Please design the front housing of a planetary gearbox. It carries the output shaft and bolts the gearbox to a machine wall. Stations run rearward from the wall's face.

- Wall: recess 80 H7, 4 deep; four M6 screws with 12 mm washers on a 100 mm circle, at 45 degrees.
- Two angular contact bearings, 52 outside: from -2 to 13 and from 15 to 30. Thrust of 2,200 N, either way, enters the housing between them.
- Ring gear: face at 31.5, outside 89, recess 70 and 4.8 deep. Eight M5 threads on a 78 mm circle from 22.5 degrees; a 4 mm dowel stands out 5 mm at 180 degrees on the same circle.
- A 60 mm carrier disc turns from 31 rearward.

Loads: 2,450 N across the shaft, 23 mm in front of the wall, and 176 N m of reaction from gearing and motor. Grease stays in; the air is dusty. 4,000 a year.

The housing joins three things on one axis: wall pilot, bearing seat and ring spigot. It is 6061-T6, forged because turning it from 120 mm bar would cut away about two thirds of the metal. Turning, milling, drilling and anodising follow.

One bore of 51.98 holds both bearings tightly. A 55 mm groove between them takes a circlip, which carries thrust both ways at only 2,200/252 = 9 MPa on the aluminium.

The flange is 90 square and 10 thick. Behind it the neck is 85 across, which leaves the M6 washers 1.5 mm. The eight M5 heads sink 0.5 mm below the mounting face. Their counterbores cut the pilot's edge, but about 70 percent of its circumference remains.

At the rear, a 69.97 spigot, 4.5 long, enters the ring and carries an O-ring groove. Its 62 mm bore clears the carrier by 1 mm all round.

CAD program (build123d, mm):

```python
"""Output housing."""

import math
from collections import namedtuple
from types import SimpleNamespace
from build123d import *

BREAK, LEAD, ROOT = 0.3, 0.5, 0.4  # broken edge, lead-in chamfer, radius at a shoulder
SLIP = 0.03
CLEARANCE = {3: 3.2, 4: 4.5, 5: 5.5, 6: 6.6}
Bearing = namedtuple("Bearing", "code bore outer width land edge grams")
B7205 = Bearing("7205 B-2RS", 25, 52, 15, 33.6, 1, 130)  # 40 degrees of contact; two stand back to back and bear as if 50 apart
OUTER_SEAT = B7205.outer - 0.02  # N7
BORE_CLIP = SimpleNamespace(t=2, groove=55, slot=2.15, edge=4.5, lug=6.7, back=4.7, hole=2.5, gap=7.6)  # DIN 472 52 x 2
CORD_GROOVE_W = 2
CORD_GROOVE_DEPTH = 1.2
DOWEL_D, DOWEL_L = 4, 10  # ISO 8734
FLANGE, FLANGE_T, FLANGE_CORNER_D = 90, 10, 120
PILOT_D, PILOT_H = 80, 3  # the usual face of frame 90: pilot 80 h7, four holes on 100
MOUNT_CIRCLE, MOUNT_HOLE = 100, 6.5
NECK_D, NECK_END, BARREL_D = 85, 26, 89
RING_Z = 31.5
FLANGE_SCREWS = 8
FLANGE_SCREW_CIRCLE = 78
FLANGE_SCREW_Z = 5.5
GEARBOX_SCREW, GEARBOX_COUNTERBORE = 5, 9
SPIGOT_D, SPIGOT_L, SPIGOT_BORE = 70, 4.5, 62
FRONT_BEARING_Z = -2
MIDDLE_CLIP_Z = FRONT_BEARING_Z + B7205.width
REAR_BEARING_Z = MIDDLE_CLIP_Z + BORE_CLIP.t
SHAFT_SHOULDER_Z = REAR_BEARING_Z + B7205.width
SCREW_START = 22.5  # the circle of the ring gear's screws starts at this angle
DOWEL_ANGLE = 180
Round, Bevel = namedtuple("Round", "size"), namedtuple("Bevel", "size")


def polar(r, angle):
    return r * math.cos(math.radians(angle)), r * math.sin(math.radians(angle))


def bolt_circle(diameter, count, start):
    return [polar(diameter / 2, start + 360 * k / count) for k in range(count)]


def trace(points, closed=True):
    """The path through corners (a, b) or (a, b, Round or Bevel), as (point, radius): an arc leads to the point if the radius isn't 0, to the left if it is positive."""
    path = []
    for k, corner in enumerate(points):
        here = Vector(*corner[:2])
        if len(corner) == 2 or not closed and k in (0, len(points) - 1):
            path.append(((here.X, here.Y), 0))
            continue
        back, ahead = ((Vector(*p[:2]) - here).normalized() for p in (points[k - 1], points[(k + 1) % len(points)]))
        size, arc = corner[2].size, isinstance(corner[2], Round)
        reach = size / math.tan(math.radians(back.get_angle(ahead)) / 2) if arc else size
        start, end = here + back * reach, here + ahead * reach
        path += [((start.X, start.Y), 0), ((end.X, end.Y), math.copysign(size, ahead.cross(back).Z) if arc else 0)]
    return path


def arc_centre(a, b, radius):
    """The centre of the short arc from a to b, which turns left if the radius is positive."""
    chord = math.dist(a, b)
    off = math.copysign(math.sqrt(max(radius**2 - chord**2 / 4, 0)), radius) / chord
    return (a[0] + b[0]) / 2 - off * (b[1] - a[1]), (a[1] + b[1]) / 2 + off * (b[0] - a[0])


def arc(a, b, radius):
    centre = Vector(arc_centre(a, b, radius))
    return Edge.make_three_point_arc(a, centre + ((Vector(a) + Vector(b)) / 2 - centre).normalized() * abs(radius), b)


def outline(points, plane=Plane.XY):
    """The sketch inside those corners."""
    path = trace(points)
    edges = [arc(a, b, r) if r else Edge.make_line(a, b) for (a, _), (b, r) in zip(path[-1:] + path, path) if math.dist(a, b) > 1e-6]
    face = Face(Wire(edges))
    return plane.location * (face if face.normal_at().Z > 0 else -face)


def half_section(profile):
    """The sketch of a turned piece, from corners (diameter, z)."""
    return outline([(p[0] / 2, *p[1:]) for p in profile], Plane.XZ)


def facing_front(z):
    """The plane at a station, looking toward the output; x stays, y turns over."""
    return Plane((0, 0, z), x_dir=(1, 0, 0), z_dir=(0, 0, -1))


def turned_over(points):
    return [(x, -y, *corner) for x, y, *corner in points]


def groove(inner, outer, z, width):
    return half_section([(inner, z), (outer, z), (outer, z + width), (inner, z + width)])


FLANGE_SCREW_AT = bolt_circle(FLANGE_SCREW_CIRCLE, FLANGE_SCREWS, SCREW_START)
MOUNT_AT = bolt_circle(MOUNT_CIRCLE, 4, 45)
FRONT_DOWEL_AT = polar(FLANGE_SCREW_CIRCLE / 2, DOWEL_ANGLE)
DOWEL_DEPTH = DOWEL_L / 2 + 1
DOWEL_ROOM = 0.1
CORD_GROOVE_Z = (SPIGOT_L - CORD_GROOVE_W) / 2 - 0.1  # from the face that the spigot stands on
HOUSING_FACE = [(OUTER_SEAT, -PILOT_H, Bevel(LEAD)), (PILOT_D - SLIP / 2, -PILOT_H, Bevel(LEAD)), (PILOT_D - SLIP / 2, 0, Round(ROOT)), (FLANGE_CORNER_D, 0, Bevel(BREAK))]
HOUSING_BACK = [(FLANGE_CORNER_D, FLANGE_T, Bevel(BREAK)), (NECK_D, FLANGE_T, Round(2 * ROOT)), (NECK_D, NECK_END, Round(2 * ROOT)), (BARREL_D, NECK_END + (BARREL_D - NECK_D) / 2, Round(ROOT)),
                (BARREL_D, RING_Z, Bevel(BREAK)), (SPIGOT_D - SLIP, RING_Z, Round(ROOT)), (SPIGOT_D - SLIP, RING_Z + SPIGOT_L, Bevel(LEAD))]
HOUSING_BORE = [(SPIGOT_BORE, RING_Z + SPIGOT_L, Bevel(BREAK)), (SPIGOT_BORE, SHAFT_SHOULDER_Z, Round(ROOT)), (OUTER_SEAT, SHAFT_SHOULDER_Z, Bevel(LEAD))]

with BuildPart() as housing:
    revolve(half_section(HOUSING_FACE + HOUSING_BACK + HOUSING_BORE), Axis.Z)
    Box(FLANGE, FLANGE, 4 * RING_Z, mode=Mode.INTERSECT)
    revolve(groove(B7205.outer - 1, BORE_CLIP.groove, MIDDLE_CLIP_Z, BORE_CLIP.slot), Axis.Z, mode=Mode.SUBTRACT)
    revolve(groove(SPIGOT_D - 2 * CORD_GROOVE_DEPTH, SPIGOT_D + 1, RING_Z + CORD_GROOVE_Z, CORD_GROOVE_W), Axis.Z, mode=Mode.SUBTRACT)
    with Locations(*MOUNT_AT):
        Hole(MOUNT_HOLE / 2)
    with Locations(facing_front(-PILOT_H)), Locations(*turned_over(FLANGE_SCREW_AT)):
        CounterBoreHole(CLEARANCE[GEARBOX_SCREW] / 2, GEARBOX_COUNTERBORE / 2, PILOT_H + FLANGE_SCREW_Z)
    with Locations((*FRONT_DOWEL_AT, RING_Z)):
        Hole((DOWEL_D + DOWEL_ROOM) / 2, DOWEL_DEPTH)

result = housing.part
```
